An oven door that hinges at its bottom needs an outer shell, open at the back, to hold 50 mm of insulation and a liner tray 753 mm wide whose rim lies 8.5 to 22.5 mm behind the pivot axis. From that axis and the door's centre line: the face lies 28 mm forward; the oven mouth is 670 mm wide, from 20 to 376 mm up; the panel above starts at 411.5 mm, the one at the right at 389 mm, and a panel below has its top edge 33 mm down. Fixed hinge brackets, 6 mm thick at ±350.5 mm, reach the axis from behind and below. Inside, upright stiffeners carry the door's loads and lie against the face from 310 to 355 mm out; M4 handle screws pass at ±331 mm, heights 338 and 368, and hinge screws with 13 mm heads go in from the sides at heights 0 and 100 after welding. It is wiped daily; 2,000 a year.

The stiffeners take the load, so the shell only has to enclose, stay flat and clean easily: 430 stainless, 1 mm thick, laser cut and folded into a shallow box 756 × 420 × 48 mm.

Its top edge is at 408 mm, 3.5 mm under the panel above. Its lower edge is 12 mm below the pivot. The lower front corner then swings on a radius of √(28² + 12²) = 30.5 mm and passes over the panel below, whose edge is 33 mm down.

The sides reach 20 mm behind the axis and overlap the liner's rim by 11.5 mm. The bottom flange stops at ±345 mm, 2.5 mm inside the hinge brackets; a full-width flange would strike them.

Holes of 14 mm in both sides let the 13 mm screw heads through after welding. They remain visible: the left pair even when the door is shut, as no panel stands beside it there, and the upper right one when it is open. The lower right one lies on the pivot axis and stays hidden beside the panel. Four 4.5 mm holes in the face take the handle screws.

The part in CadQuery (millimetres):

```python
"""Door skin."""

import cadquery as cq

FRONT_Y = -52
THIN = 1
DOOR_W, DOOR_LOW, DOOR_HIGH, DOOR_FLANGE = 756, -12, 408, 48
PIVOT_Y = -24
DOOR_FACE = FRONT_Y - PIVOT_Y
ARM_X = 355
LUG_T = 6
STAY_EYE = cq.Vector(0, 0, 100)
HANDLE_Z = 353
HANDLE_X = 347
FOOT_SCREWS = ((16, -15), (16, 15))
HANDS = (-1, 1)


def block(half_width, front, back, low, high, bends, radius):
    """A block centred across x, with its bend edges rounded."""
    return (
        cq.Workplane("XY", origin=(0, (front + back) / 2, low))
        .rect(2 * half_width, back - front)
        .extrude(high - low)
        .edges(bends)
        .fillet(radius)
    )


def both(x, others, about=0):
    """Points in pairs, left and right of a centre."""
    return [(about + hand * x, other) for hand in HANDS for other in others]


HANDLE_SCREWS = [p for x, z in FOOT_SCREWS for p in both(HANDLE_X - x, [HANDLE_Z + z])]
GAP_X = ARM_X - LUG_T - 4  # the lower flanges end inside the hinge brackets

half, rim = DOOR_W / 2, DOOR_FACE + DOOR_FLANGE
inner = DOOR_FACE + THIN

# front and side flanges
low, high = DOOR_LOW + 2 * THIN, DOOR_HIGH - 2 * THIN
skin = block(half, DOOR_FACE, rim, low, high, "|Z and <Y", 2 * THIN).cut(
    block(half - THIN, inner, rim, low, high, "|Z and <Y", THIN)
)

# upper flange
width, low = half - 2 * THIN, DOOR_HIGH - 20
upper = block(width, DOOR_FACE, rim, low, DOOR_HIGH, "|X and <Y and >Z", 2 * THIN).cut(
    block(width, inner, rim, low, DOOR_HIGH - THIN, "|X and <Y and >Z", THIN)
)

# lower flange
lower = block(GAP_X, DOOR_FACE, rim, DOOR_LOW, 20, "|X and <Y and <Z", 2 * THIN).cut(
    block(GAP_X, inner, rim, DOOR_LOW + THIN, 20, "|X and <Y and <Z", THIN)
)

handle_holes = (
    cq.Workplane("XZ", origin=(0, DOOR_FACE, 0))
    .pushPoints(HANDLE_SCREWS)
    .circle(4.5 / 2)
    .extrude(-THIN)
)
# the screws of pivots and stays go in after welding
side_holes = (
    cq.Workplane("YZ")
    .pushPoints([(0, 0), (0, STAY_EYE.z)])
    .circle(14 / 2)
    .extrude(half, both=True)
)

result = skin.union(upper).union(lower).cut(handle_holes).cut(side_holes)
```
